The user reads and steers a desktop printer through this case. It holds a circuit board, 50 × 102 mm, upright, with 3.2 mm holes at (±21.5, ±47); datum is the centre of its front face, y up, z to the user. The screen module rises 6.3 mm and shows 43 × 57.5 mm, centred at (0, 12). A knob's shaft with a 6.8 mm bush stands at (0, −38), and a reset switch 5 mm high at (−15.5, −39) needs 0.25 mm of travel. The case tilts on a level M3 screw at y = −34, z = −15.5, against a fixed wall at x = −30.3. From that wall a 4 mm pin stands out 3 mm, 18 mm from the screw's axis and 5° above level on the user's side; it must limit the face to between 10° and 45° back from upright. 30,000 a year.

The case is an open-backed shell with a 2 mm face, printed in PETG. It lies on its face, so the visible side is smooth and the inside needs no support. The board's tapping screws go into four 7 mm bosses, 6.5 mm high, which leave 0.2 mm over the screen. The window is 43.5 × 58 mm.

The reset key is part of the face: a tongue cut free on three sides, 10.6 mm wide and 1.05 mm thick. Its pusher sits 12 mm from the root and 0.5 mm above the switch. Bending it 0.75 mm takes about 3 × 2,000 × 1.02 × 0.75 / 12³ = 2.7 N, a light press, and saves a separate button.

An ear, with its outer face against the wall, takes the tilting screw. A curved slot beside it, 3.3 mm deep, runs over the pin for 35° and stops the case at both ends.

CAD program (CadQuery, mm):

```python
"""Display case.

The origin lies on the tilting screw's axis, level with the case's left side; the brief's datum, the centre of the board's front face, is at (30, 34, 15.5). The axes run the same way.
"""

import math

import cadquery as cq

M3_CLEAR = 3.4
TAPPING_PILOT = 0.8  # of the screw's diameter
FRONT_NEAR = 21.5
BOARD_THICK = 1.6
DISPLAY_AT, DISPLAY_TILT, DISPLAY_RANGE = (21.2, 147, 27), 15, (-5, 30)
CASE_WIDE, CASE_Y, CASE_Z, CASE_WALL, CASE_EAR, CASE_EAR_THICK = 60, (-20, 88), (9, 24), 2, 8.5, 4.7
STOP_R = 18
STOP_ANGLE = 5
STOP_D = 4
STOP_OUT = 3
WINDOW, WINDOW_Y, KNOB_Y, RESET_AT, RESET_PUSHER = (43.5, 58), 46, -4, (14.5, -1), 4
RESET_ROOT, RESET_THICK, RESET_GAP, RESET_SWITCH = 8, 1.05, 0.5, 5
PANEL_Y = 34
PANEL_Z = 13.9
PANEL_HOLES = [(i * 21.5, j * 47) for i in (-1, 1) for j in (-1, 1)]


def level(z):
    """The workplane at a height."""
    return cq.Workplane("XY", origin=(0, 0, z))


def block(x, y, z):
    """A box between limits on each axis."""
    return cq.Workplane("XY", origin=(x[0], y[0], z[0])).box(x[1] - x[0], y[1] - y[0], z[1] - z[0], centered=False)


def cut_corners(x, y, corner):
    """A rectangle with its corners cut off."""
    (x0, x1), (y0, y1), c = x, y, corner
    return [(x0 + c, y0), (x1 - c, y0), (x1, y0 + c), (x1, y1 - c), (x1 - c, y1), (x0 + c, y1), (x0, y1 - c), (x0, y0 + c)]


def polar(r, angle):
    return r * math.cos(math.radians(angle)), r * math.sin(math.radians(angle))


(back, face), middle = CASE_Z, CASE_WIDE / 2
inside = face - CASE_WALL
bosses = [(middle + x, PANEL_Y + y) for x, y in PANEL_HOLES]

case = (
    level(back)
    .polyline(cut_corners((0, CASE_WIDE), CASE_Y, 4))
    .close()
    .extrude(face - back)
    .faces(">Z")
    .edges()
    .chamfer(2)
)
cavity = cut_corners((CASE_WALL + 1, CASE_WIDE - CASE_WALL - 1), (CASE_Y[0] + 2.5, CASE_Y[1] - 2.5), 2)
case = case.cut(level(back).polyline(cavity).close().extrude(inside - back))
boss_z = PANEL_Z + BOARD_THICK
case = case.union(level(boss_z).pushPoints(bosses).circle(7 / 2).extrude(inside - boss_z))
case = case.cut(level(PANEL_Z).pushPoints(bosses).circle(2.6 * TAPPING_PILOT / 2).extrude(inside + 0.5 - PANEL_Z))
case = case.cut(level(inside).center(middle, WINDOW_Y).rect(*WINDOW).extrude(CASE_WALL))
case = case.cut(level(inside).center(middle, KNOB_Y).circle(8 / 2).extrude(CASE_WALL))

# Reset key: a tongue cut free on three sides, with a pusher behind it
x, y = RESET_AT
root = y + RESET_ROOT
slit = [(x - 6, root), (x - 6, y - 8), (x + 6, y - 8), (x + 6, root), (x + 5.3, root), (x + 5.3, y - 7.3), (x - 5.3, y - 7.3), (x - 5.3, root)]
case = case.cut(level(inside).polyline(slit).close().extrude(CASE_WALL))
case = case.cut(block((x - 6, x + 6), (y - 8, root), (inside, face - RESET_THICK)))
pusher_z = PANEL_Z + BOARD_THICK + RESET_SWITCH + RESET_GAP
case = case.union(level(pusher_z).center(x, y - RESET_PUSHER).circle(3 / 2).extrude(face - pusher_z))

# Ear, and an arc for the stop pin in the wall beside it
ear = (DISPLAY_AT[0] - FRONT_NEAR, CASE_EAR_THICK)
ear_side = cq.Workplane("YZ", origin=(ear[0], 0, 0))
case = case.union(ear_side.circle(CASE_EAR).extrude(ear[1] - ear[0]))
case = case.union(block(ear, (-CASE_EAR, CASE_EAR), (0, back)))
case = case.union(
    cq.Workplane("XZ")
    .polyline([(ear[0], back), (ear[1], back), (ear[1], inside), (1, inside), (1, back + 3)])
    .close()
    .extrude(CASE_EAR, both=True)
)
case = case.union(block((1, ear[1]), (CASE_Y[0] + 4, 0), (back, inside)))
case = case.cut(ear_side.circle(M3_CLEAR / 2).extrude(ear[1] - ear[0]))

start = 90 + DISPLAY_TILT + DISPLAY_RANGE[0] - STOP_ANGLE
end = start + DISPLAY_RANGE[1] - DISPLAY_RANGE[0]
half = (STOP_D + 0.3) / 2
(start_y, start_z), (end_y, end_z) = polar(STOP_R, start), polar(STOP_R, end)
start_out, end_out = polar(half, start - 90), polar(half, end + 90)
arc = (
    ear_side.moveTo(*polar(STOP_R + half, start))
    .threePointArc(polar(STOP_R + half, (start + end) / 2), polar(STOP_R + half, end))
    .threePointArc((end_y + end_out[0], end_z + end_out[1]), polar(STOP_R - half, end))
    .threePointArc(polar(STOP_R - half, (start + end) / 2), polar(STOP_R - half, start))
    .threePointArc((start_y + start_out[0], start_z + start_out[1]), polar(STOP_R + half, start))
    .close()
    .extrude(STOP_OUT + 0.3)
)
case = case.cut(arc)

result = case
```
